Front frame for a robot's 11-inch touch screen. Take the centre of the glass's front face as origin, with depth measured backward.

The display module is 244 by 150 mm and 9 mm deep; 240 by 140 mm must stay in view and in reach of fingers. It is held by a rear housing, 266 by 172 mm outside, which meets your part 10 mm behind the glass face. Four tongues of the housing stand 2 mm forward of that joint, 130.4 mm from the centre at the sides and 83.4 above and below. Tapping screws of 3.5 mm come from behind on a 252 by 158 mm pattern; their tips end 0.5 mm behind the glass face.

Guests lean on it: allow 125 N straight back. It is wiped with disinfectant. 1,000 a year.

The screws come from behind, so the frame needs blind bosses behind a clean face. That means injection moulding, in black ABS.

The face is 2 mm thick and laps the glass. Its opening is 240.6 by 140.6 mm at its narrowest, which laps the module by 1.7 mm at the sides and 4.7 mm above and below. The opening's edge slopes at 25 degrees from the draw and widens to 242 by 142 mm, so fingers and cloths reach the edge of the picture.

The side walls run back 12 mm to the joint. They are 2.5 mm thick there, and the housing's tongues fit inside with 0.1 mm of play. A shove on the frame should pass through these walls into the housing. If the face lay on the glass, a module 0.2 mm too deep would hold the walls off the joint, and its edge would take the shove and the pull of the screws. So the back of the face is cut away by 0.5 mm round the opening, over 246 by 152 mm, for soft foam tape 2 mm wide and 1 mm thick, pressed to half. That module still leaves a gap of 0.3 mm. The tape follows the opening's edge, and overhangs the module by 0.3 mm at the sides. It must be very soft, since only the corner screws hold the long sides down. A hard push close to the opening flattens it, and there the glass helps to bear the face.

The screw bosses are 6 mm across and stand in the corners, about 3 mm clear of the glass. Their 2.8 mm pilots stop 1.8 mm short of the front face.

The model, in CadQuery:

```python
"""Screen bezel. Its front face lies at z = 0, 2 mm in front of the glass face, and z points forward."""

import math
import cadquery as cq

DRAFT = 1
BOSS_D = 8
SCREEN = (266, 172, 19)
BEZEL = (240, 140, 12)
BEZEL_T = 2
GLASS = (244, 150)  # the display module
RELIEF = 0.5  # gap between face and glass, for foam tape 1 mm thick
HOUSING_T = 2.5
BEZEL_SCREWS = (252, 158)
PILOT = 2.8
CORE_DRAFT = 0.6


def tan(degrees):
    return math.tan(math.radians(degrees))


def outline(w, h, r):
    """A rectangle with round corners."""
    return cq.Sketch().rect(w, h).vertices().fillet(r)


w, h, t = SCREEN
seam = -BEZEL[2]

shell = (
    cq.Workplane("XY", origin=(0, 0, seam))
    .placeSketch(outline(w, h, 4))
    .extrude(BEZEL[2], taper=DRAFT)
    .faces(">Z")
    .edges()
    .chamfer(1.2)
)

# a pocket's core, with round edges but for those at its mouth
pocket = (
    cq.Workplane("XY", origin=(0, 0, seam))
    .rect(w - 2 * HOUSING_T, h - 2 * HOUSING_T)
    .extrude(BEZEL[2] - BEZEL_T, taper=DRAFT)
    .edges("not <Z")
    .fillet(1.2)
)

# the opening narrows from the front face towards the glass
window = (
    cq.Workplane("back")
    .placeSketch(outline(BEZEL[0] + 2, BEZEL[1] + 2, 2))
    .extrude(BEZEL_T, taper=25)
)

# keeps the face off the glass
relief = (
    cq.Workplane("XY", origin=(0, 0, -BEZEL_T - 1))
    .placeSketch(outline(GLASS[0] + 2, GLASS[1] + 2, 2))
    .extrude(1 + RELIEF, taper=DRAFT)
)

# bosses, wider towards the face
bosses = (
    cq.Workplane("XY", origin=(0, 0, seam))
    .rarray(*BEZEL_SCREWS, 2, 2)
    .circle((BOSS_D - 2) / 2)
    .extrude(BEZEL[2] - 1, taper=-CORE_DRAFT)
)

# moulded holes, PILOT across half way
depth = BEZEL[2] - 1.8
pilots = (
    cq.Workplane("XY", origin=(0, 0, seam))
    .rarray(*BEZEL_SCREWS, 2, 2)
    .circle((PILOT + depth * tan(CORE_DRAFT)) / 2)
    .extrude(depth, taper=CORE_DRAFT)
)

result = shell.cut(pocket).cut(window).cut(relief).union(bosses).cut(pilots)
```
